- Closes the open ends of the two cross beams in a welded overhead carriage, so that dust and spatter stay out.
- Beam: square steel tube 60 × 60, wall 4, outer corners of radius 6, cut square at 1,424 long. Another hole already vents it.
- It is joined for good before the frame is powder coated, and nothing may stand out past the tube's sides.
- It carries no load.
- Yearly need: 80.

With no load to carry, the joint decides the shape. A plate of the tube's full size would leave the weld no ledge and push the bead past the sides. This one is 58 × 58, set in 1 mm all round, with corners of radius 5 that follow the tube's 6. It still laps 3 mm of the 4 mm wall.

At 3 mm it is close to the wall's 4, so one welding current suits both.

Mild steel S235 welds to the tube without fuss and takes the same powder coat. The cap is cut by laser and tumbled, because a sharp edge would thin the coat. It needs no hole, as the beam has its own vent.

CAD program (OpenSCAD, mm):

```openscad
// Beam cap.

$fn = 96;

TUBE_60 = [60, 60, 4, 6];
CAP_T = 3;
CAP_INSET = 1;

module rectangle(a, b, r = 4) {
    offset(r = r)
        square([a - 2 * r, b - 2 * r], center = true);
}

// A flat piece about z = 0.
module plate(thickness) {
    linear_extrude(height = thickness, center = true)
        children();
}

section = TUBE_60;

plate(CAP_T)
    rectangle(section[0] - 2 * CAP_INSET, section[1] - 2 * CAP_INSET, section[3] - CAP_INSET);
```
